- Purpose: turn a servo's motion into the pull of a rod that drives a robot's elbow.
- Datum: the servo's axis and its horn's face.
- Horn: 20 mm disc, 2 mm thick, four 3.2 mm holes evenly spaced on a 14 mm circle; M3 screws come from the servo's side.
- An 8 mm stub axle stands on the horn and must be centred by this part.
- Rod pivot: 57 mm from the axis. The bearing there has a 4 mm bore and is 4 mm wide; its inner ring is clamped 5 mm from the horn's face.
- Room round the axis: another bearing's flange starts 4.2 mm from the horn's face.
- Load: 1.2 N m at stall; the rod then pulls with up to 67 N, mostly along the part.
- Yearly number 2,000, for classroom use.

The horn's screws come from behind, so their threads must be in this part. In 3 mm of 5052-H32 an M3 thread gets six turns, and each screw carries 1200 / (4 x 7) = 43 N. 3 mm also leaves 1.2 mm to the neighbouring bearing.

The same thickness suits the rod's end. A self-clinching M4 nut with a 2 mm head brings the clamping face to 5 mm, so a 5.4 mm hole at 57 mm is all that is needed there.

The blank is laser-cut; the 8 mm centre bore is then reamed and the threads tapped in a jig, because this bore centres the stub axle. The outline tapers from an 11 mm radius, just over the horn's, to 7 mm at the pivot. The rod pulls 5.5 mm off the plate's middle, which bends it most across the nut's hole: 67 x 5.5 / 12.9 = 29 MPa. That is low, so the shape follows from the holes and not from strength.

The part in CadQuery (millimetres):

```python
"""Crank."""

import math
import cadquery as cq


def polar(radius, angle, centre=(0, 0)):
    return centre[0] + radius * math.cos(math.radians(angle)), centre[1] + radius * math.sin(math.radians(angle))


HUB_BEARING = (8, 14, 4, 15.6, 0.8, 9.8, 12.2)  # MF148ZZ
CLINCH_HOLE = 5.4
HORN_PCD = 14
HORN_HOLES = [polar(HORN_PCD / 2, a) for a in (45, 135, 225, 315)]
CRANK_L = 57
CRANK_HUB_R, CRANK_EYE_R, CRANK_T = 11, 7, 3


def crank_blank():
    eye = (CRANK_L, 0)
    tangent = math.degrees(math.acos((CRANK_HUB_R - CRANK_EYE_R) / CRANK_L))
    return (
        cq.Workplane("XY")
        .moveTo(*polar(CRANK_HUB_R, tangent))
        .threePointArc((-CRANK_HUB_R, 0), polar(CRANK_HUB_R, -tangent))
        .lineTo(*polar(CRANK_EYE_R, -tangent, eye))
        .threePointArc((CRANK_L + CRANK_EYE_R, 0), polar(CRANK_EYE_R, tangent, eye))
        .close()
        .extrude(CRANK_T)
    )


crank = (
    crank_blank()
    .faces(">Z")
    .workplane(origin=(0, 0, 0))
    .hole(HUB_BEARING[0])
    .pushPoints(HORN_HOLES)
    .hole(3)  # M3
    .pushPoints([(CRANK_L, 0)])
    .hole(CLINCH_HOLE)
)

result = crank
```
